Design the outer pole of a magnetic piston, which also guides and stops the piston's front. Datum: its rear face, z forward; positions are for the piston fully forward.

- Piston disc behind z 0, with a 17.94 mm pilot reaching z 1.8.
- Clamping plate, 23.04 mm across, z 2.1 to 6.1. It presses this part onto the disc with 2 kN.
- Six arc magnets, 23 mm outside, z 6.1 to 31.1, bonded in.
- Cylinder bore 32 mm, straight up to z 6.2 and flared ahead of that. A split guide ring, 29 mm inside and 2.5 wide, runs there as far forward as possible.
- Stop ring: face at z 7.85, 27 mm inside, pressed with about 618 N. It gives 0.2 mm, 0.4 if it softens.
- Nose: 26.5 mm bore ahead of the stop, closed at z 31.8, with a 0.8 mm radius in the corner. The pole tip may wander 0.44 mm and must never touch.

Moist compressed air; 1,500 a year.

It carries flux and is round throughout, so it is turned from 11SMnPb30 and nickel plated. The groove, shoulder and bores come from one chucking, which keeps pole and guide ring on one axis.

The front tube is 25.5 mm outside and 23.1 mm inside. That gives 0.5 mm of room in the nose, more than the 0.44 mm it may wander, and 0.05 mm for glue round the magnets. The 1.2 mm wall runs saturated, so the magnets reach to within 0.1 mm of its end. It ends at z 31.2: 0.6 mm from the nose's face, which covers the softest stop. The nose's rounded corner is closer. At 0.44 mm of wander on the softest stop, a 0.3 mm outer chamfer on the tip would have no room left there: its edge would lie √(0.74² + 0.30²) = 0.80 mm from the centre of the 0.8 mm radius. So that chamfer is 0.5 mm, which brings the edge to √(0.74² + 0.10²) = 0.75 mm and leaves 0.05 mm.

Behind, a 31.5 mm collar ends at z 7.85 and meets the stop ring. Its guide groove is centred at z 4.9. At the rear an inward ledge, 2.1 mm thick with an 18 mm hole, centres on the pilot and is clamped by the plate.

The model, in OpenSCAD:

```openscad
// Sleeve yoke. Outer pole; its collar carries the front wear ring and meets the front damper. Origin: its rear face.

$fn = 96;

EDGE = 0.3;  // edge break and lead-in
FINE_EDGE = 0.2;
BOND_GAP = 0.1;  // on diameter, and between magnet segments
SEAM_Z = 50.5;
HOUSING_L = 21;
PAD_H = 9;
TOP_Z = SEAM_Z + HOUSING_L;
HEIGHT = TOP_Z + PAD_H;
BORE = 32;
STROKE = 20;
FLOOR_Z = 12;  // blind bore
SPIGOT_L = 4.5;
SPIGOT_Z = SEAM_Z + SPIGOT_L;
TREAD_H = 0.5;
FACE_Z = HEIGHT - TREAD_H;
FACE_T = 0.9;
FLANGE_GAP = 0.15;  // between the cylinder's front end and the nose
NOSE_Z = SPIGOT_Z + FLANGE_GAP;
REAR_DAMPER_T = 2.8;
REAR_SEAT_DEPTH = 2;
LATCH_T = 4.5;
DISC_T = 10;
MAGNET_D = 23;
MAGNET_L = 25;
POLE_GAP = 0.6;  // outer pole to the inside of the face as the collar meets the damper, which gives 0.2 in a 6 bar stroke
CORE_SETBACK = 0.1;  // of core and magnets; a pole that stood far past the magnets would saturate
LEDGE_BORE = 18;
PLATE_T = 4;
SLEEVE_D = 31.5;
SLEEVE_TIP_D = 25.5;
TIP_EDGE = 0.5;  // clears the rounded corner inside the nose
WEAR_ROOT_D = 29;
WEAR_GROOVE_W = 2.7;
SLEEVE_WEAR_AT = 4.9;
DISC_Z = FLOOR_Z + LATCH_T - REAR_SEAT_DEPTH + REAR_DAMPER_T;
SLEEVE_Z = DISC_Z + DISC_T;
POLE_Z = FACE_Z - FACE_T - POLE_GAP - STROKE;
MAGNET_Z = POLE_Z - CORE_SETBACK - MAGNET_L;
PLATE_Z = MAGNET_Z - PLATE_T;
SLEEVE_L = POLE_Z - SLEEVE_Z;
COLLAR_L = NOSE_Z - STROKE - SLEEVE_Z;
LEDGE_T = PLATE_Z - SLEEVE_Z;

// Half section of a ring groove centred on z.
module groove(root_d, outer_d, z, width) {
    translate([root_d / 2, z - width / 2])
        square([(outer_d - root_d) / 2, width]);
}

SLEEVE_BORE = MAGNET_D + BOND_GAP;
SLEEVE_OUTSIDE = [
    [SLEEVE_D / 2 - EDGE, 0],
    [SLEEVE_D / 2, EDGE],
    [SLEEVE_D / 2, COLLAR_L - FINE_EDGE],
    [SLEEVE_D / 2 - FINE_EDGE, COLLAR_L],
    [SLEEVE_TIP_D / 2, COLLAR_L],
    [SLEEVE_TIP_D / 2, SLEEVE_L - TIP_EDGE],
    [SLEEVE_TIP_D / 2 - TIP_EDGE, SLEEVE_L]
];
SLEEVE_INSIDE = [
    [SLEEVE_BORE / 2 + EDGE, SLEEVE_L],
    [SLEEVE_BORE / 2, SLEEVE_L - EDGE],
    [SLEEVE_BORE / 2, LEDGE_T],
    [LEDGE_BORE / 2 + FINE_EDGE, LEDGE_T],
    [LEDGE_BORE / 2, LEDGE_T - FINE_EDGE],
    [LEDGE_BORE / 2, EDGE],
    [LEDGE_BORE / 2 + EDGE, 0]
];

module sleeve() {
    rotate_extrude()
        difference() {
            polygon(concat(SLEEVE_OUTSIDE, SLEEVE_INSIDE));
            groove(WEAR_ROOT_D, BORE, SLEEVE_WEAR_AT, WEAR_GROOVE_W);
        }
}

sleeve();
```
